This part holds the bearing at the free end of a ball screw and fixes it to the outside of a machine's end plate. Positions are from the plate's outer face and the axis of its bore.

- Plate: 10 mm thick, 28 H7 through bore with a sharp edge, four M3 threads on a 35 mm circle at 45 degrees to the sides.
- Bearing: steel, 22 mm outside (0 / -0.009), 7 mm wide, its middle 1 mm outside the plate's face. It must slide at least 2 mm each way; the screw sets its place.
- Bearing axis within 0.04 mm of the axis of the part's fit in the plate.
- Room: 40 x 40 mm, 8 mm off the plate, including M3 socket heads (5.5 mm wide, 3 high).
- Radial load: 1 kN at standstill, 150 N running.
- Indoors, -10 to 70 °C.
- 10,000 a year; the shop's lathes hold 0.02 mm on a diameter.

The bearing has to slide at every temperature, so the housing is C45 steel, which expands as the bearing does. The seat is a plain 22 H7 bore through 12 mm, which gives 2.5 mm of travel each way.

It is turned from bar, with seat, seating face and pilot in one chucking to keep them true. The 28 g6 pilot has a tolerance of 0.013 mm, too close for the lathe, so it is ground afterwards, on an expanding mandrel in the seat, which keeps the finished pilot true to it. An undercut at its foot, out to 29.8 mm diameter, lets the wheel run out and clears the plate's sharp edge.

The 7 mm flange takes counterbores 4 mm deep, which sink the heads by 1 mm and leave 3 mm beneath them. A round flange outside those counterbores would pass 40 mm, so a 43 mm rim is milled to 35 mm square. This leaves a thin wall at the corners, 0.75 mm, outside the path of the screw load. Black oxide and oil suit indoor use and hardly change the fits.

The part in CadQuery (millimetres):

```python
"""Housing. Back face on z = 0, pilot up."""

from math import cos, radians, sin, sqrt
import cadquery as cq

WIDTH = 35
CORNER_D = 43
FLANGE_H, PILOT_H = 7, 5
PILOT_D = 27.987
SEAT_D = 22.01
UNDERCUT_D = 29.8  # one round groove in the corner of pilot and seating face, which clears the grinding wheel and the edge of the plate's bore
UNDERCUT_R, UNDERCUT_DEPTH, UNDERCUT_ANGLE = 1, 0.15, 45  # its radius, its depth under the seating face and its slant
UNDERCUT_CENTRE = (UNDERCUT_D / 2 - sqrt(UNDERCUT_DEPTH * (2 * UNDERCUT_R - UNDERCUT_DEPTH)), FLANGE_H + UNDERCUT_R - UNDERCUT_DEPTH)
BOLT_CIRCLE, BOLTS, BOLT_ANGLE = 35, 4, 45  # as the plate's threads
HOLE_D = 3.4  # ISO 273 medium, for M3
COUNTERBORE_D, COUNTERBORE_DEPTH = 6.5, 4  # for ISO 4762 M3 heads, on the back
LEAD_IN, EDGE_BREAK, HOLE_BREAK = 0.5, 0.3, 0.2

smallest = cq.selectors.RadiusNthSelector(0)

housing = (
    cq.Workplane("XY")
    .circle(CORNER_D / 2)
    .extrude(FLANGE_H)
    .intersect(cq.Workplane("XY").rect(WIDTH, WIDTH).extrude(FLANGE_H))
    .faces("|Z").edges().chamfer(EDGE_BREAK)
)
pilot = (
    cq.Workplane("XY", origin=(0, 0, FLANGE_H))
    .circle(PILOT_D / 2)
    .extrude(PILOT_H)
    .faces(">Z").edges().chamfer(LEAD_IN)
)

# the slot's inner end is the groove, its outer end runs out into the open
undercut = (
    cq.Workplane("XZ")
    .moveTo(
        UNDERCUT_CENTRE[0] + UNDERCUT_R / 2 * cos(radians(UNDERCUT_ANGLE)),
        UNDERCUT_CENTRE[1] + UNDERCUT_R / 2 * sin(radians(UNDERCUT_ANGLE)),
    )
    .slot2D(3 * UNDERCUT_R, 2 * UNDERCUT_R, UNDERCUT_ANGLE)
    .revolve(360, (0, 0), (0, 1))
)

housing = (
    housing.union(pilot)
    .cut(undercut)
    .faces(">Z").workplane(origin=(0, 0, 0))
    .hole(SEAT_D)
    .faces("<Z or >Z").edges(smallest).chamfer(LEAD_IN)
    .faces("<Z").workplane(origin=(0, 0, 0))
    .polarArray(BOLT_CIRCLE / 2, BOLT_ANGLE, 360, BOLTS)
    .cboreHole(HOLE_D, COUNTERBORE_D, COUNTERBORE_DEPTH)
    .faces("<Z").edges(smallest).chamfer(HOLE_BREAK)
    .faces("|Z").faces(">Z[-2]").edges(smallest).chamfer(HOLE_BREAK)
)

result = housing
```
